- One pole of a rectifier that spins on a generator's shaft at 1,500 rpm: it collects 50 A at 60 V from three diodes and cools them, about 17 W each.
- Datum: shaft axis; y toward this plate's side, z across it.
- It lies on an insulating hub with a flat face 146 mm across and M6 threads at (25, ±61). The opposite pole, an equal plate turned half round, uses (-25, ±61).
- A circlip at shaft potential reaches radius 51.3.
- Diodes: M6 studs, 17 mm hexagons on the hub's side of the plate, 17 g each. They must clear the hub's rim.
- A field lead arrives through the hub at (44, -44) and is soldered here.
- The finished rotor passes through a bore of 202 mm.
- 400 a year; warm, moving air.

Copper carries the current and spreads the heat, so the diodes need no separate sink. The plate is 3 mm ETP copper, laser cut as half a ring and tinned for the contacts and the solder.

The outside is 196 mm, which passes the 202 mm bore with 3 mm all round. The inside is 110 mm, clear of the circlip. The straight edge stops at y = 8, so 16 mm parts the two poles.

The diodes sit at radius 84, at -28, 0 and 28 degrees. A 17 mm hexagon reaches 9.8 mm from its centre, so it misses the hub's rim at radius 73 by about 1 mm and still rests fully on the plate.

The ring is 43 mm wide; across a 6.6 mm stud hole, 50 / (36.4 x 3) = 0.46 A/mm². Spinning, plate and diodes pull outward with about 0.4 kN, which two M6 screws hold easily. A 4 mm hole takes the lead's ferrule.

The model, in build123d:

```python
"""Diode plate. One pole of the bridge, and the sink of its three diodes."""

import math
from build123d import *

SIDES = (-1, 1)  # near, far
CLEAR = {3: 3.4, 4: 4.5, 5: 5.5, 6: 6.6, 8: 9, 10: 11, 12: 13.5, 16: 17.5, 20: 22}
UP = (0, 0, 1)
AFT = (1, 0, 0)
FAR = (0, 1, 0)
CORE_BORE = 380
DIODE_PLATE = (196, 110)
DIODE_PLATE_T = 3
DIODE_R = 84
DIODE_TURNS = (-28, 0, 28)
VARISTOR_Z, VARISTOR_PITCH = 61, 50
FIELD_LEAD_AT = 44
CUT = Mode.SUBTRACT


def rounds(centres, diameter, bore=0):
    with BuildSketch() as sketch:
        with Locations(*centres):
            Circle(diameter / 2)
            if bore:
                Circle(bore / 2, mode=CUT)
    return sketch.sketch


def oblong(u0, u1, v0, v1, radius=0, rim=0):
    """A rectangle with round corners; with a rim, a frame of that width."""
    with BuildSketch() as sketch:
        with Locations(((u0 + u1) / 2, (v0 + v1) / 2)):
            for inset, mode in ((0, Mode.ADD), (rim, CUT))[:2 if rim else 1]:
                size = abs(u1 - u0) - 2 * inset, abs(v1 - v0) - 2 * inset
                if radius > inset:
                    RectangleRounded(*size, radius - inset, mode=mode)
                else:
                    Rectangle(*size, mode=mode)
    return sketch.sketch


def polar(radius, degrees, centre=(0, 0)):
    return centre[0] + radius * math.cos(math.radians(degrees)), centre[1] + radius * math.sin(math.radians(degrees))


def corners_of(wide, high, centre=(0, 0)):
    return [(centre[0] + i * wide / 2, centre[1] + k * high / 2) for i in SIDES for k in SIDES]


def prism(axis, sketch, start, end, mode=Mode.ADD):
    plane, way = {"X": (Plane.YZ.offset(start), AFT), "Y": (Plane.XZ.offset(-start), FAR), "Z": (Plane.XY.offset(start), UP)}[axis]
    return extrude(plane * sketch, amount=end - start, dir=way, mode=mode)


def block(x0, x1, y0, y1, z0, z1, mode=Mode.ADD):
    return prism("Z", oblong(x0, x1, y0, y1), z0, z1, mode)


def holes(axis, centres, diameter, start, end):
    prism(axis, rounds(centres, diameter), start, end, CUT)


BRIDGE_SCREWS = corners_of(VARISTOR_PITCH, 2 * VARISTOR_Z)

with BuildPart() as part:
    prism("X", rounds([(0, 0)], *DIODE_PLATE), 0, DIODE_PLATE_T)
    block(0, DIODE_PLATE_T, -CORE_BORE, 8, -CORE_BORE, CORE_BORE, CUT)
    holes("X", BRIDGE_SCREWS + [polar(DIODE_R, turn) for turn in DIODE_TURNS], CLEAR[6], 0, DIODE_PLATE_T)
    holes("X", [(FIELD_LEAD_AT, -FIELD_LEAD_AT)], 4, 0, DIODE_PLATE_T)  # a field lead's ferrule passes here, and is soldered from behind

result = part.part
```
